- Closes the lower end of a square motor housing on a robot's moving head, and lets its cables out at the back.
- Datum: the housing's lower end; x down, y from the middle, z = 0 at the flat slide in front, negative to the rear.
- The housing is a tube 65 x 65 with a 2.5 wall. Inside, M3 posts end 1 mm short of its end, at y = ±27.5, z = -5 and -60.
- An earth screw with its ring terminal sits on the slide at x = 8, y = -13, and stands into this part's space.
- A cable elbow is screwed to the rear face: two 2.9 mm tapping screws at x = 9, y = ±22. Its passage is 22 wide.
- A bracket begins 20 mm below the housing. It is a 4 mm plate flat on the slide's rear, 64 wide there, and is screwed on after this part.
- Load: the pull of a moving cable on the elbow. 100 a year.

The cap needs an opening at the front for the earth screw, another at the back for the leads, and solid corners between them. Printing in PA12 powder makes that in one piece, and 100 a year don't justify a mould.

It follows the tube's 65 mm square outline and is 18 mm deep, which leaves 2 mm above the bracket. The floor is 2.5 mm thick. At the front a gap 45 mm wide clears the earth screw and its terminal. At the rear a 22 mm channel continues the elbow's passage.

Front and rear walls are 10 mm thick beside these openings. That gives the elbow's tapping screws 2.3 mm pilot holes 8 mm deep, and so a firm hold against the cable's pull.

Four M3 x 20 screws go up through the corners with 13 mm under their heads. After the 1 mm gap they hold in 6 mm of the posts and draw the cap onto the tube. The bracket lies in the way of the front two, so it goes on after the cap and must come off before the cap does.

CAD program (build123d, mm):

```python
"""Z motor cap."""

import itertools
from types import SimpleNamespace as Sizes
from build123d import *

def pair(half, middle=0):
    return [middle - half, middle + half]


def row(first, pitch, count):
    return [first + k * pitch for k in range(count)]


PX, NX, PY, NY, PZ, NZ = (1, 0, 0), (-1, 0, 0), (0, 1, 0), (0, -1, 0), (0, 0, 1), (0, 0, -1)
CLEAR = {3: 3.4, 4: 4.5, 5: 5.5, 6: 6.6, 8: 9}  # ISO 273 medium
COUNTERBORE = {3: 6, 4: 8, 5: 10, 6: 11, 8: 14}
TAPPING = Sizes(d=2.9, length=9.5, pilot=2.3)
TABLE = Sizes(width=1780, depth=1615, height=920, top=12, opening=(-430, 330, 150, 1110))
RISER = Sizes(height=100, flange=(160, 124), thick=8, tube=(120, 80), wall=4, corner=8, bolts=(134, 100), hole=10, drain=20, y=row(228, 395, 4))
GUIDE_20 = Sizes(name="20", width=20, height=17.5, waist=14.6, pitch=60, screw=5, hole=6, head=9.5, sink=8.5, top=30, gap=4.6,
                 block=44, long=77.5, steel=50.5, holes=(36, 32), deep=6, kn=17.8, rail_grams=2.21, block_grams=300)
GUIDE_15 = Sizes(name="15", width=15, height=15, waist=11, pitch=60, screw=4, hole=4.5, head=7.5, sink=5.3, top=28, gap=4.3,
                 block=34, long=61.4, steel=39.4, holes=(26, 26), deep=5, kn=11.4, rail_grams=1.45, block_grams=180)
GUIDE_MINI = Sizes(name="miniature 15", width=15, height=10, waist=12.6, pitch=40, screw=3, hole=3.5, head=6, sink=4.5, top=16, gap=4,
                   block=32, long=42.1, steel=26.7, holes=(20, 25), deep=4, kn=4.61, rail_grams=1.06, block_grams=59)
SCREW_25 = Sizes(d=25, lead=50, nut=47, nut_long=57, flange=74, flange_thick=12, flats=56, circle=60, angle=30, bolt=6, end=17, end_long=24,
                 lock=(32, 14), groove=(19, 1.2), nut_grams=658)
SCREW_20 = Sizes(d=20, lead=40, nut=39, nut_long=50, flange=62, flange_thick=10, flats=46, circle=50, angle=30, bolt=5, end=12, end_long=18,
                 lock=(25, 11), groove=(14.3, 1), nut_grams=382)
SCREW_12 = Sizes(d=12, lead=10, nut=24, nut_long=33, flange=42, flange_thick=8, flats=30, circle=32, angle=45, bolt=4, end=8, end_long=20,
                 lock=(16, 7), nut_grams=120)
BEARING_20 = Sizes(pair="7004", single="6004", bore=20, ring=27, outside=42, width=12, lip=36)
BEARING_15 = Sizes(pair="7002", single="6002", bore=15, ring=20.4, outside=32, width=9, lip=28)
BEARING_10 = Sizes(pair="7000", bore=10, ring=15.1, outside=26, width=8, lip=22)
MOTOR_800 = Sizes(watts=800, amps=5, torque=2.5, side=80, long=120, flange=8, pilot=70, circle=90, bolt=5, shaft=19, shaft_long=35, grams=2550, brake="")
MOTOR_400 = Sizes(watts=400, amps=2.8, torque=1.3, side=60, long=100, flange=7, pilot=50, circle=70, bolt=4, shaft=14, shaft_long=30, grams=1230, brake="")
MOTOR_100 = Sizes(watts=100, amps=1, torque=0.32, side=40, long=122, flange=7, pilot=30, circle=46, bolt=4, shaft=8, shaft_long=25, grams=680,
                  brake=" and 24 V holding brake 0.32 N m")
PROUD = 0.3  # the fixed bearings stand so far out of their seat, so that the retainer bears on them alone
ENCODER_LONG = 24
BUMPER = Sizes(d=8, height=8, stud=3, stud_long=5)
BUFFER = Sizes(seat=6, squeeze=0.8)  # the urethane rings round the X and Y screws
SENSOR = Sizes(long=24, side=8, hole=-3, seat=4, eye=7, gap=1, trip=1)  # it trips so far past the end of the stroke
X = Sizes(
    name="X", frame=Plane((-595, TABLE.depth, TABLE.height + RISER.height), x_dir=NY, z_dir=PZ), on="base", moves="beam",
    length=1590, half=100, height=115, crown=360, cover=83, seam=25, shoulder=70, lip=86, skirt=84, cap=20, band=60, plate=(100, 42), socket=40,
    stroke=1000, carriage=250, wing=100, wing_holes=93, wing_x=row(-99, 66, 4), wing_screw=6, deck=117, at=675, cover_holes=28, cover_post=158,
    mount_y=RISER.bolts[0] / 2, mount_x=[TABLE.depth - y - d for y in RISER.y for d in pair(RISER.bolts[1] / 2)],
    guide=GUIDE_20, screw=SCREW_25, bearing=BEARING_20, motor=MOTOR_800,
    floor=14, duct_mouth=16, channel=45, seat=36, ridge=83, rails=62, rail_long=1360, rail_screw=20, blocks=80, axis=56, arch=(39, 88), back=(62, 102),
    motor_at=150, mount=16, mount_foot=56, coupling=44, hub=17, bearing_at=236, housing=44, floating=44, boss=33, foot=14, foot_screw=25, bolt=6, bolts=38.5,
    wing_pin=55, retainer=20, buffer=(48, 28, 46), overtravel=46, bracket=(56, 76), bracket_holes=([26, 46], 31))
Y = Sizes(
    name="Y", frame=Plane((-678, 1055, 1262), x_dir=PX, z_dir=NY), on="beam", moves="head",
    length=1205, half=80, height=92, crown=290, cover=68, seam=22, shoulder=60, lip=70, skirt=72, cap=17, band=48, plate=(80, 32), socket=38,
    stroke=800, carriage=140, wing=93, wing_holes=86, wing_screw=5, deck=95, at=625, cover_holes=21, cover_post=199,
    wing_x=pair(63) + pair(48),  # the inner screws stand clear of the tool plate, for a straight driver
    mount_y=50, mount_x=[38, *row(98, 100, 5), 678], spare_x=row(878, 100, 4), clamp_x=875,
    dowels_x=[68, 638],
    guide=GUIDE_15, screw=SCREW_20, bearing=BEARING_15, motor=MOTOR_400,
    floor=12, duct_mouth=8, channel=36, seat=29, ridge=64, rails=50, rail_long=995, rail_screw=16, blocks=38, axis=45, arch=(31, 70), back=(50, 82),
    motor_at=120, mount=16, mount_foot=46, coupling=32, hub=13, bearing_at=192, housing=36, floating=28, boss=26, foot=10, foot_screw=20, bolt=5, bolts=30.5,
    wing_pin=40, retainer=16, buffer=(40, 23, 28), overtravel=22, bracket=(48, 60), bracket_holes=([23, 40], 25))
MODULE = Sizes(strip=26, relief=1, sole=12, wall=6, rim=7, kerb=3, duct=(16, 6), duct_lip=2, skin=2.5, port=6, gap=2, end_screw=7, lug=(14, 12, 10), dowels=20, sensors=24,
               corner=7, post=14, nose=14, label=(60, 14), cap_grip=12, cover_grip=3, arch_grip=6, plate=1)  # grip: the thickness under a screw's head
for m in (X, Y):
    m.pad = m.height - 6  # underside of the cover's screw ribs
    m.block_top = m.seat + m.guide.top
    m.wing_z = (m.shoulder + MODULE.gap, m.skirt - MODULE.gap)
    m.reach = m.buffer[2] - BUFFER.seat + m.overtravel + m.bracket[0] / 2  # from a housing to the carriage's middle at the end of the stroke
    m.first = m.bearing_at + m.housing + m.reach + m.screw.flange_thick
    m.middle = m.first + m.stroke / 2
    m.floating_at = m.first + m.stroke + m.reach
    m.thread = (m.bearing_at - PROUD + 2 * m.bearing.width, m.floating_at + m.floating - m.bearing.width - 4)
    m.journal_at = m.bearing_at - m.screw.lock[1] - 2
    m.coupling_x = (m.motor_at + m.mount + 2, m.journal_at - 2)
    m.pin_seat = m.wing_z[0] + m.wing_pin - m.deck + 1
    m.housing_top = m.arch[1] - MODULE.gap  # the carriage runs on over both housings
    m.nose_top = m.pad - MODULE.lug[2] - 1  # and its ends under the lugs of the cap
    m.feet = [(m.motor_at + m.mount, m.motor_at + m.mount_foot), (m.bearing_at, m.bearing_at + m.housing), (m.floating_at, m.floating_at + m.floating)]
    m.earth = Plane((m.motor_at - m.motor.long + ENCODER_LONG / 2, 9 - m.channel, m.floor), x_dir=NX, z_dir=PZ).location
    m.bracket_low = m.floor + SENSOR.side + SENSOR.gap
    m.ports = [MODULE.relief + MODULE.port, m.shoulder - MODULE.port]
    m.cover_x = [MODULE.end_screw, m.cover_post, m.length - MODULE.end_screw]
    m.sensor_x = pair((m.stroke + m.bracket[0]) / 2 + SENSOR.trip, m.middle - SENSOR.eye)
Y_START, Y_BACK, Y_CENTRE = Y.frame.origin
PLATE = Sizes(long=144, high=2 * Y.wing, thick=20, seat=12.5)
Z = Sizes(
    name="Z", frame=Plane((Y_START + Y.at, Y_BACK - Y.deck - PLATE.thick, 1590), x_dir=NZ, z_dir=NY), on="head", moves="tool",
    length=358, half=32, height=62, wall=3, cover=24, stroke=200, slider=108, at=232, deck=72, head=10, cap=29, foot=12, corner=4,
    box_long=150, box_cap=18, cover_holes=16, bracket_x=185,
    box=65, box_wall=2.5,  # a stock tube
    guide=GUIDE_MINI, screw=SCREW_12, bearing=BEARING_10, motor=MOTOR_100,
    seat=8, kerb=2, ledge=(17, 12), axis=40, rail_long=310, middle=200, rail_screw=12, block_x=[44, 88], core=22, boss=16, well=6, retainer=13,
    port_y=27.5, ports=[6, 40], mount_y=22, mount_x=row(250, 35, 3), cap_y=27, cap_z=[-45, 16], bumper_y=17, overtravel=5,
    dowels_x=[267, 342], end_dowels=20, post=5, bridge=10,
    sensors=[(73.5, -21, -1), (332.5, 21, 1)], duct=5, duct_x=138, duct_y=20.5, wing=42, short_wing=38, tool_holes=[(14, -37), (30, -37), (14, 37), (98, 37)],
    adjust=1.5, grip=6, cap_grip=23, box_grip=13)
ELBOW = Sizes(half=17.5, reach=39, rise=16, flange=(27, 4), screws=22, channel=22)
BELT = Sizes(pitch=3, teeth=75, width=9, back=0.8, land=0.38, tooth=1.1)  # HTD 3M
PULLEY = Sizes(teeth=24, flange=26, flange_thick=1.2, face=10.3, hub=16, hub_long=7.5, at=-14)
BELT_SPAN = (BELT.teeth - PULLEY.teeth) * BELT.pitch / 2
Z.motor_z = Z.axis - BELT_SPAN
Z.bearing_at = Z.well - Z.head
Z.journal_at = Z.bearing_at - Z.screw.lock[1] - 1
Z.thread = (Z.bearing_at - PROUD + 2 * Z.bearing.width, Z.length + 2)
Z.block_top = Z.seat + Z.guide.top
Z.pad = Z.height - Z.wall
Z.first = Z.boss + BUMPER.height + Z.overtravel + Z.screw.flange_thick  # the slider's upper end at the top of its stroke
Z.box_ports = pair(Z.port_y, -Z.box / 2)
Z.post_long = Z.box_long - 1  # so that the cap seats on the tube alone
Z.ear, Z.neck = Z.half - Z.wall - 1, Z.ports[1] + 8
Z.groove = (-Z.guide.width / 2, Z.guide.width / 2 + 2)  # the rail lies against its first side
Z.earth = Plane((Z.box_long + 8, -13, 0), x_dir=PY, z_dir=NZ).location
Z.cover_x = [Z.boss / 2, Z.length + Z.foot / 2]
Z.socket_z = ELBOW.half - ELBOW.reach - Z.box


def spots(way, x, y, z):
    """A place at each combination of x, y and z, with its own z along way."""
    points = itertools.product(*(v if isinstance(v, (list, tuple)) else [v] for v in (x, y, z)))
    return [Plane(p, x_dir=PY if way[0] else PX, z_dir=way).location for p in points]


def outline(*corners):
    """A sketch through corners (x, y), or (x, y, radius) where they are rounded."""
    with BuildSketch() as sketch:
        Polygon(*[c[:2] for c in corners], align=None)
        for radius in sorted({c[2] for c in corners if len(c) > 2}):
            wanted = [Vector(c[:2]) for c in corners if c[2:] == (radius,)]
            fillet([v for v in sketch.vertices() if any((Vector(v) - w).length < 1e-5 for w in wanted)], radius)
    return sketch.sketch


def rectangle(xs, ys, radius=0):
    return outline(*[(x, y, radius) if radius else (x, y) for x, y in ((xs[0], ys[0]), (xs[1], ys[0]), (xs[1], ys[1]), (xs[0], ys[1]))])


def along_x(sketch, start, end, mode=Mode.ADD):
    extrude(Plane.YZ.offset(start) * sketch, amount=end - start, dir=PX, mode=mode)


def block(xs, ys, zs, mode=Mode.ADD):
    with Locations((sum(xs) / 2, sum(ys) / 2, sum(zs) / 2)):
        Box(*(abs(b - a) for a, b in (xs, ys, zs)), mode=mode)


def boss(places, d, height, mode=Mode.ADD):
    with Locations(*places):
        Cylinder(d / 2, height, align=(Align.CENTER, Align.CENTER, Align.MIN), mode=mode)


def drill(places, d, depth):
    with Locations(*places):
        Cylinder(d / 2, depth, align=(Align.CENTER, Align.CENTER, Align.MAX), mode=Mode.SUBTRACT)


def counterbore(places, d, grip, above):
    """For a socket screw whose head bears at each place."""
    drill(places, CLEAR[d], grip)
    boss(places, COUNTERBORE[d], above, Mode.SUBTRACT)


def motor_box_outline(inset=0):
    return rectangle(pair(Z.box / 2 - inset), (inset - Z.box, -inset), Z.corner - inset)


def elbow_spots(lift):
    return spots(NZ, Z.box_cap / 2, pair(ELBOW.screws), -Z.box - lift)


wall, corner = MODULE.skin, 10
with BuildPart() as cap:
    along_x(motor_box_outline(), 0, Z.box_cap)
    along_x(rectangle(pair(Z.box / 2 - wall), (corner - Z.box, -corner), 1), 0, Z.box_cap - wall, Mode.SUBTRACT)
    block((0, Z.box_cap - wall), pair(Z.box / 2 - corner), (-corner, 0), Mode.SUBTRACT)  # room for the earth screw
    block((0, Z.box_cap - wall), pair(ELBOW.channel / 2), (-Z.box, corner - Z.box), Mode.SUBTRACT)
    drill(elbow_spots(0), TAPPING.pilot, 8)
    counterbore(spots(PX, Z.box_grip, pair(Z.port_y), Z.box_ports), 3, Z.box_grip, Z.box_cap)

result = cap.part
```
